- Job: the sprung deck of a camera gimbal under a multicopter. It hangs on four rubber isolators and carries the control board above and the yaw motor below.
- Datum: the yaw axis, with x and y along the deck's sides.
- Isolators: centres on a 64 mm square. Each has a neck 11 mm across with a groove 1.5 mm wide.
- Control board: 50 mm square, on 4 mm spacers, held by light M3 nylon screws on a 45 mm square. Nothing may stick out below the deck there.
- Yaw motor: 34.6 mm across, with M2 threads at x ±10.25, y ±8. Leads pass through its hollow shaft on the axis, whose snap ring opens to 8.2 mm. Its own three leads leave from an 8 × 3.2 mm pocket, long side along x, at y −12.
- Load: about 25 N pulling down in a 10 g landing.
- Dry outdoor use, as light as possible, 3,000 a year.

The grooves settle the thickness: 1.5 mm. Everything else is a flat outline, so I laser-cut it from 5052-H32 sheet, tap it and anodise it, with no tool to pay for.

Weight goes out between the isolators. Four spokes 11 mm wide run to 15.3 mm eyes with 11 mm bores, and 28 mm arcs blend the spokes into a broad middle for the motor. The board's screws fall on the spokes, in M3 threads; 1.5 mm gives three turns, enough for nylon.

The weakest section is at such a hole, where 8.1 mm of width remains. A quarter of 25 N at 13.4 mm gives 84 N mm over 8.1 × 1.5² / 6 = 3 mm³, or 28 MPa, far below the sheet's yield.

The 9 mm centre bore passes the snap ring. A 10 × 5.2 mm slot leaves 1 mm all round the motor's lead pocket, and four 2.4 mm holes take its screws.

The model, in CadQuery:

```python
"""Lower plate."""

import math
import cadquery as cq

M2, M3 = 2, 3
CLEAR = {M2: 2.4, M3: 3.4}
PLATE_T = 1.5
DAMPER_SQUARE = 64
EYE_D, EYE_BORE = 15.3, 11
SPOKE_W, BAY_R, EYE_BLEND = 11, 28, 3
LOWER_BORE = 9
LEAD_SLOT_L = 8
LEAD_SLOT_W = 3.2
LEAD_ROOM = 1
YAW_BASE_HOLES = (16, 20.5)
LEAD_R = 12
BOARD_SQUARE = 45


def corners(x, y):
    return [(i * x / 2, j * y / 2) for i, j in ((1, 1), (-1, 1), (-1, -1), (1, -1))]


def upright_edges(body, r_min, r_max):
    return body.edges("|Z").filter(lambda e: r_min < math.hypot(e.Center().x, e.Center().y) < r_max)


def spider():
    spoke = cq.Workplane("XY").rect(DAMPER_SQUARE * math.sqrt(2), SPOKE_W).extrude(PLATE_T)
    body = spoke.rotate((0, 0, 0), (0, 0, 1), 45).union(spoke.rotate((0, 0, 0), (0, 0, 1), -45))
    body = upright_edges(body, 0, SPOKE_W).fillet(BAY_R)

    eyes = cq.Workplane("XY").pushPoints(corners(DAMPER_SQUARE, DAMPER_SQUARE)).circle(EYE_D / 2).extrude(PLATE_T)
    body = body.union(eyes)
    eye_r = DAMPER_SQUARE / math.sqrt(2)
    body = upright_edges(body, eye_r - EYE_D / 2, eye_r).fillet(EYE_BLEND)

    bores = cq.Workplane("XY").pushPoints(corners(DAMPER_SQUARE, DAMPER_SQUARE)).circle(EYE_BORE / 2).extrude(PLATE_T)
    return body.cut(bores)


def lower_plate():
    holes = (
        cq.Workplane("XY")
        .circle(LOWER_BORE / 2)
        .extrude(PLATE_T)
        .pushPoints(corners(*YAW_BASE_HOLES[::-1]))
        .circle(CLEAR[M2] / 2)
        .extrude(PLATE_T)
    )
    lead_slot = (
        cq.Workplane("XY")
        .center(0, -LEAD_R)
        .slot2D(LEAD_SLOT_L + 2 * LEAD_ROOM, LEAD_SLOT_W + 2 * LEAD_ROOM)  # clear of the yaw motor's leads
        .extrude(PLATE_T)
    )
    return spider().cut(holes).cut(lead_slot)


screw_holes = (
    cq.Workplane("XY")
    .pushPoints(corners(BOARD_SQUARE, BOARD_SQUARE))
    .circle(M3 / 2)  # tapped for the controller's screws
    .extrude(PLATE_T)
)

result = lower_plate().cut(screw_holes)
```
